A rubber safety edge runs across each end of a pallet shuttle and signals when it touches something. We need the part that holds it to the face.

The edge is 956 mm long and 20 wide. On its back is a foot 18 wide and 2.5 thick, on a neck 12.6 wide and 1.5 long. It must be replaceable without removing your part.

The face behind is flat but made of three pieces. It offers M3 threads on one line, at 80, 240, 330 and 460 mm each side of the middle. The edge's lead leaves through the face 190 mm right of the middle, and its plug is 10 mm across.

Contact comes at 0.1 m/s, and the rubber takes up the stopping distance. Nothing may press into the foot from behind. Quantity: 300 a year.

The foot has the same section all along, so a C-section does the job: extruded 6063, sawn to 956 mm. It is 21 wide and 6.5 high. The 18 mm channel takes the foot, and two 1.5 mm lips, 13 apart, hold it behind the neck. A worn edge can be pulled out and a new one pressed in.

The floor is 2.5 thick because the screw heads must disappear in it. A countersunk M3 head is 1.9 deep, so it lies flush and can't press into the rubber. All eight threads are used, and the one straight rail bridges the joints between the three face pieces.

A 12 mm hole at 190 lets the plug through.

The part in FreeCAD (millimetres):

```python
"""Bumper rail."""

import FreeCAD as App
import Part
from FreeCAD import Vector

BUMPER_L = 956
BUMPER_RAIL_W = 21
BUMPER_RAIL_H = 6.5
BUMPER_RAIL_T = 2.5
BUMPER_LEAD_X = 190
BUMPER_PANEL_XS, BUMPER_CAP_XS = (-240, -80, 80, 240), (330, 460)  # screws under the safety edge
LEAD_HOLE = 12
CLEAR = {2.5: 2.9, 3: 3.4, 4: 4.5, 5: 5.5, 6: 6.6, 8: 9, 10: 11}
SUNK_HEAD = 2.24


def countersunk(d):
    r, head_r = CLEAR[d] / 2, SUNK_HEAD * d / 2
    sink = head_r - r  # 90 degree head
    hole = Part.makeCylinder(r, BUMPER_RAIL_T + 2, Vector(0, 0, -BUMPER_RAIL_T - 1))
    return hole.fuse(Part.makeCone(r, head_r, sink, Vector(0, 0, -sink)))


def bumper_section():
    wall, lip, w, h = 1.5, 4, BUMPER_RAIL_W / 2, BUMPER_RAIL_H
    half = [(w, 0), (w, h), (w - lip, h), (w - lip, h - wall), (w - wall, h - wall), (w - wall, BUMPER_RAIL_T)]
    return half + [(-y, z) for y, z in reversed(half)]


BUMPER_XS = [*BUMPER_PANEL_XS, *[s * x for s in (1, -1) for x in BUMPER_CAP_XS]]

points = [Vector(-BUMPER_L / 2, y, z) for y, z in bumper_section()]
rail = Part.Face(Part.makePolygon(points + points[:1])).extrude(Vector(BUMPER_L, 0, 0))
screw = countersunk(3)
for x in BUMPER_XS:
    rail = rail.cut(screw.translated(Vector(x, 0, BUMPER_RAIL_T)))
rail = rail.cut(Part.makeCylinder(LEAD_HOLE / 2, BUMPER_RAIL_H + 2, Vector(BUMPER_LEAD_X, 0, -1)))

result = rail.removeSplitter()
Part.show(result)
```
